Inside a small boat, the 2 mm plastic roof of the stern tunnel needs backing, so that parts can be fixed above and below it without leaks. Positions are x from the stern, y from the centre line, in mm. The piece surrounds a hopper neck of 95.2 x 83.2, corner radius 13.6, centred at x 114, and steadies 8 mm tubes at (34, 0) and (183, 20).

Tapping screws of 2.9 mm enter up to 7.4 deep from below at (90, 60), (140, 60), (87.5, -60), (137.5, -60), (202, ±24), (236, ±39) and (266, ±39), and 7 deep from above at x 195.5, y 28.9, 40.9, -29.1 and -41.1. A 1 kg battery rests on it in a tray 84 x 82, centred at x 270.5. The roof is flat to x 276, 138 wide as far as x 180, then narrowing to 92. Height available is 12; we need 300 a year.

The screws from below decide the thickness. They need 7.4 mm of thread and must not break through, so I take 10 mm ABS with blind holes 7.8 mm deep, which leaves 2.2 mm closed above them. The holes for the screws from above can go right through, because the tunnel roof closes them.

Everything is therefore cut from one face, in one setup on a router, with no tooling to pay for. The neck's opening has 0.2 mm all round for adhesive and 7.2 mm of plate outside it. Ears 12 mm wide reach out to the four outer screws, where a full-width plate would only add weight.

The battery tray needs support near its edges only. Two bearers, each 16 mm wide, carry it, and the fork between them takes out 74 x 56 x 10 mm, about 43 g. Outer corners are rounded to 4 mm.

CAD program (build123d, mm):

```python
"""Bed plate. Bonded on the tunnel, all round the outlet. Its blind holes take the screws from below, so that none of them lets water in."""

from build123d import *

BED_T = 10
BED_R = 4
GLUE_GAP = 0.2
BED_FIELDS = [(24, 59, 20), (59, 169, 98), (169, 188, 58), (188, 226, 108), (226, 300, 88)]  # from x, to x and width
BED_EAR, BED_WINDOW = 12, ((169, -17), (43, 28))  # round each of the four outer screws; the window's corner and sides
BED_FORK = (226, 56)  # from x and width, between the battery's two bearers
PILOT_D = 2.3
PILOT_DEPTH = 7.8
WELL_R = 12
NECK_WALL = 1.6
FLAP_X, OUTLET_L, OUTLET_W = 114, 92, 80
FLAP_SHIFTS = (1, -1.5)  # along x, for the two outer screws at +y and the two at -y
BAR_PITCH = 50
BAR_SCREW_Y = 60
LATCH_X = 168
GUIDE_PITCH = 48
GUIDE_SCREW = 34
ARM_R = 20
CRANK_AT = (LATCH_X + 15, ARM_R)
RUDDER_AT = (34, 0)
TUBE_HOLE = 8.05
SERVO_Z = 98
SERVO_OFF = 10.1
FOOT_AT = -15
BRACKET_SCREW = (6, 19)
SERVO_X = 214.5
STEERING_AT, RELEASE_AT = (SERVO_X, 30), (SERVO_X, -40)
GUARD_SCREWS = ((236, 266), 39)
BASE = (Align.CENTER, Align.CENTER, Align.MIN)
BAR_SCREWS = [(FLAP_X + shift + k * BAR_PITCH / 2, side * BAR_SCREW_Y) for shift, side in zip(FLAP_SHIFTS, (1, -1)) for k in (-1, 1)]
GUIDE_SCREWS = [(LATCH_X + GUIDE_SCREW, k * GUIDE_PITCH / 2) for k in (-1, 1)]
WING_SCREWS = [(x, k * GUARD_SCREWS[1]) for x in GUARD_SCREWS[0] for k in (-1, 1)]
UNDER_SCREWS = BAR_SCREWS + GUIDE_SCREWS + WING_SCREWS
STOCKS = [RUDDER_AT, CRANK_AT]
SERVOS = [Pos(*at, SERVO_Z) * Rot(0, 0, -90) for at in (STEERING_AT, RELEASE_AT)]
BRACKETS = [servo * Pos(SERVO_OFF, 0) for servo in SERVOS]
BRACKET_SCREWS = [tuple((place * Pos(FOOT_AT + k * BRACKET_SCREW[0], -BRACKET_SCREW[1])).position)[:2] for place in BRACKETS for k in (-1, 1)]


def outlet(grow=0.0):
    with BuildSketch() as opening:
        with Locations((FLAP_X, 0)):
            RectangleRounded(OUTLET_L + 2 * grow, OUTLET_W + 2 * grow, WELL_R + grow)
    return opening.sketch


with BuildPart() as bed:
    with BuildSketch() as plan:
        for aft, fore, width in BED_FIELDS:
            with Locations(((aft + fore) / 2, 0)):
                Rectangle(fore - aft, width)
        for x, y in BAR_SCREWS:
            with Locations((x, y / 2)):
                Rectangle(BED_EAR, abs(y) + BED_EAR)
        with Locations(BED_WINDOW[0]):
            Rectangle(*BED_WINDOW[1], align=Align.MIN, mode=Mode.SUBTRACT)
        with Locations((BED_FORK[0], 0)):
            Rectangle(BED_FIELDS[-1][1], BED_FORK[1], align=(Align.MIN, Align.CENTER), mode=Mode.SUBTRACT)
        fillet(plan.vertices(), BED_R)
        add(outlet(NECK_WALL + GLUE_GAP), mode=Mode.SUBTRACT)
        with Locations(*STOCKS):
            Circle(TUBE_HOLE / 2, mode=Mode.SUBTRACT)
        with Locations(*BRACKET_SCREWS):
            Circle(PILOT_D / 2, mode=Mode.SUBTRACT)
    extrude(amount=BED_T)
    with Locations(*UNDER_SCREWS):
        Cylinder(PILOT_D / 2, PILOT_DEPTH, align=BASE, mode=Mode.SUBTRACT)

result = bed.part
```
